A robot's stapling tool hangs from this beam. Measured along its top face from one end, a flat adapter bolts on with two M8 threads on the centre line at 47 and 123 mm. The adapter has two Ø5 dowels, 6 mm proud: seen from above and from that end, at 47 mm, 16.5 mm to the right, and at 123 mm, 16.5 mm to the left. The same face takes a joint plate with M8 screws at 158.5 and 200.5 mm, and a boom crosses the end just past 220 mm. Underneath sit a bracket (M8 at 95 mm, 36 mm long), a valve (M5 at 158 and 194 mm, 86 mm long) and, under the heads of the adapter's bolts, two washers that reach 38 mm across the slot and take 18 mm of the beam's length each. Users must be able to move plate, bracket and valve along the beam without drilling. The tool weighs 5 kg, centred up to 270 mm from the adapter's middle. Workshop dust and knocks; 1,500 a year.

Fittings that shift without drilling call for a slotted section, so I saw a standard 45 × 45 mm strut profile in 6063-T6 to 220 mm. Its 10 mm slots take nuts for M5 and M8 anywhere clear of the adapter's bolts, but the parts around them leave the bracket only about 20 mm to move, the plate 9 mm and the valve 1 mm.

Two Ø8.5 holes run through the full 45 mm for the adapter's bolts. The tool's weight can twist the joint with 5 × 9.81 × 0.27 = 13 N·m. Friction holds that if each M8 clamps with 13 / (2 × 0.038 × 0.15) = 1.1 kN.

One dowel enters a reamed Ø5 hole, and the other a 5 × 7 mm slot that points at the first. The slot fixes the angle but forgives an error in the dowels' spacing. Both cuts are 6 mm deep and break into the profile's corner hollows, so the dowels bear on a skin only 2.25 mm thick. They locate the beam, and the bolts must carry it.

All cuts are made in one set-up. The beam is then tumbled and anodised. Anodising narrows the dowels' hole and slot by about 0.01 mm, and an m6 dowel measures up to 5.012 mm, so both must be 5.02 to 5.05 mm wide afterwards for the dowels to slip in.

The part in FreeCAD (millimetres):

```python
"""Cross beam. One of the adapter's dowels locates it by a hole, and the other clocks it by a slot.
The beam runs along z from the end that the brief measures from, z = 0, and its top face looks along +y."""

import FreeCAD as App
import Part
from FreeCAD import Vector
from math import atan2, cos, sin

ADAPTER_BOLTS = 38
BEAM_DOWEL = (5, 16)
BEAM_DOWEL_X = 16.5
DOWEL_SLOT, DOWEL_SLOT_ANGLE = 7, atan2(BEAM_DOWEL_X, ADAPTER_BOLTS)  # its length points at the other dowel
PROFILE, SLOT, SLOT_LIP, SLOT_ROOM, SLOT_DEPTH, PROFILE_CORE = 45, 10, 6, 20, 14, 10  # 45 series, slot 10
BEAM_BACK = 85
BEAM_LENGTH = 220
BEAM_BOLT_HOLE = 8.5
BEAM_DOWEL_DEPTH = 6


def rounded_bar(size, radius, x=0, y=0):
    """A square bar along z with rounded corners, centred on x, y."""
    bar = Part.makeBox(size, size, BEAM_LENGTH, Vector(x - size / 2, y - size / 2, 0))
    return bar.makeFillet(radius, [e for e in bar.Edges if e.BoundBox.ZLength > BEAM_LENGTH / 2])


def profile_bar():
    """A strut profile with a slot in the middle of each side."""
    edge = PROFILE / 2
    slot = [(edge + 1, SLOT / 2), (edge - SLOT_LIP, SLOT / 2), (edge - SLOT_LIP, SLOT_ROOM / 2),
            (edge - SLOT_DEPTH + 4.5, SLOT_ROOM / 2), (edge - SLOT_DEPTH, SLOT_ROOM / 2 - 4.5)]
    points = [Vector(x, y, 0) for x, y in slot + [(x, -y) for x, y in slot[::-1]]]
    groove = Part.Face(Part.makePolygon(points + points[:1])).extrude(Vector(0, 0, BEAM_LENGTH))
    cuts = [groove.rotated(Vector(0, 0, 0), Vector(0, 0, 1), a) for a in (0, 90, 180, 270)]
    cuts.append(Part.makeCylinder(PROFILE_CORE / 2, BEAM_LENGTH))
    corner = (PROFILE - 12) / 2
    cuts += [rounded_bar(7.5, 1.5, x, y) for x in (-corner, corner) for y in (-corner, corner)]
    return rounded_bar(PROFILE, 3).cut(cuts)


top = PROFILE / 2

# beam bolts
holes = [Part.makeCylinder(BEAM_BOLT_HOLE / 2, PROFILE,
                           Vector(0, -PROFILE / 2, BEAM_BACK + side * ADAPTER_BOLTS), Vector(0, 1, 0))
         for side in (1, -1)]

# beam dowel
holes.append(Part.makeCylinder(BEAM_DOWEL[0] / 2, BEAM_DOWEL_DEPTH,
                               Vector(-BEAM_DOWEL_X, top, BEAM_BACK - ADAPTER_BOLTS), Vector(0, -1, 0)))

# dowel slot
centre = Vector(BEAM_DOWEL_X, top, BEAM_BACK + ADAPTER_BOLTS)
along = Vector(sin(DOWEL_SLOT_ANGLE), 0, cos(DOWEL_SLOT_ANGLE))
across = Vector(cos(DOWEL_SLOT_ANGLE), 0, -sin(DOWEL_SLOT_ANGLE))
r = BEAM_DOWEL[0] / 2
end_1 = centre + along * (DOWEL_SLOT / 2 - r)
end_2 = centre - along * (DOWEL_SLOT / 2 - r)
outline = Part.Wire([
    Part.LineSegment(end_2 + across * r, end_1 + across * r).toShape(),
    Part.Arc(end_1 + across * r, end_1 + along * r, end_1 - across * r).toShape(),
    Part.LineSegment(end_1 - across * r, end_2 - across * r).toShape(),
    Part.Arc(end_2 - across * r, end_2 - along * r, end_2 + across * r).toShape(),
])
holes.append(Part.Face(outline).extrude(Vector(0, -BEAM_DOWEL_DEPTH, 0)))

result = profile_bar().cut(holes)
Part.show(result)
```
